A grooved wheel hangs under a steel arm and rolls along a rail. Design the axle that joins the two. Heights are from the wheel's lower face.

The wheel has two ball bearings with 10 mm bores, at 0 to 5 and 15 to 20, with a spacer between their inner rings. The rings are 12.9 mm across outside. The arm's boss rests on the upper ring at 20. Its 8 mm hole runs up to 34.65, and there is free space above.

The inner rings must be clamped to the arm with about 7.5 kN. After mounting, the fitter has to shift the wheel at least 0.8 mm toward or away from the rail, working from above, although the hole stays where it is. The wheel takes 150 N sideways at height 10. We build 1,200 a year.

The hole can't move, so the axle is eccentric. Its 10 mm journal carries the bearings, and an 8 mm shank stands 0.5 mm off the journal's axis. Half a turn shifts the wheel by 1 mm.

The fitter turns it with a 3 mm hexagon key in the shank's top end, then tightens an M8 lock nut. At 12 N m the nut gives 7.5 kN, or 205 MPa on the thread's 36.6 mm². The side load adds 150 × 10 / 50.3 = 30 MPa of bending where the shank leaves the boss. C45 is strong enough.

The journal ends 0.3 mm below the upper ring's face, so the boss presses on the ring and not on the journal. A head 13.5 mm across and 2 mm thick covers the lower ring's face at any setting. Journal and head are turned from bar, and the shank follows in offset soft jaws.

CAD program (FreeCAD, mm):

```python
"""Wheel stud. The shank stands off the journal's axis, toward +y."""

import math
import FreeCAD as App
import Part
from FreeCAD import Vector

EASY = 0.02
WHEEL_H = 20
STUD_THROW = 0.5
STUD_SHANK = 27
STUD_HEAD_D = 13.5


def sin(degrees):
    return math.sin(math.radians(degrees))


def cos(degrees):
    return math.cos(math.radians(degrees))


def tan(degrees):
    return math.tan(math.radians(degrees))


def ring_of(radius, count, start=0):
    return [(radius * cos(start + 360 * k / count), radius * sin(start + 360 * k / count)) for k in range(count)]


def rod(d, start, end, y=0):
    return Part.makeCylinder(d / 2, end - start, Vector(0, y, start))


def hexagon(flats, start, end, y=0):
    corners = [Vector(px, y + py, start) for px, py in ring_of(flats / 2 / cos(30), 6)]
    outline = Part.makePolygon(corners + corners[:1])
    return Part.Face(outline).extrude(Vector(0, 0, end - start))


def drilled(d, top, depth, y=0, point=140):
    """A drill's hole down from top, with its conical end."""
    tip = d / 2 / tan(point / 2)
    end = Part.makeCone(0, d / 2, tip, Vector(0, y, top - depth - tip))
    return rod(d, top - depth, top, y).fuse(end).removeSplitter()


def rims(shape, *heights):
    """The round edges about z at the given heights."""
    return [e for e in shape.Edges if isinstance(e.Curve, Part.Circle)
            and any(abs(e.CenterOfMass.z - z) < 1e-3 for z in heights)]


top = WHEEL_H + STUD_SHANK

stud = rod(STUD_HEAD_D, -2, 0).fuse(rod(10, 0, WHEEL_H - 0.3)).removeSplitter()
stud = stud.makeChamfer(0.3, rims(stud, -2, WHEEL_H - 0.3))

shank = rod(8 - EASY, WHEEL_H - 1, top - 1, STUD_THROW)
shank_end = Part.makeCone((8 - EASY) / 2, (6 - EASY) / 2, 1, Vector(0, STUD_THROW, top - 1))
stud = stud.fuse(shank.fuse(shank_end)).removeSplitter()

stud = stud.cut(drilled(3, top, 6, STUD_THROW))
stud = stud.cut(hexagon(3.05, top - 4, top, STUD_THROW))

result = stud.removeSplitter()
Part.show(result)
```
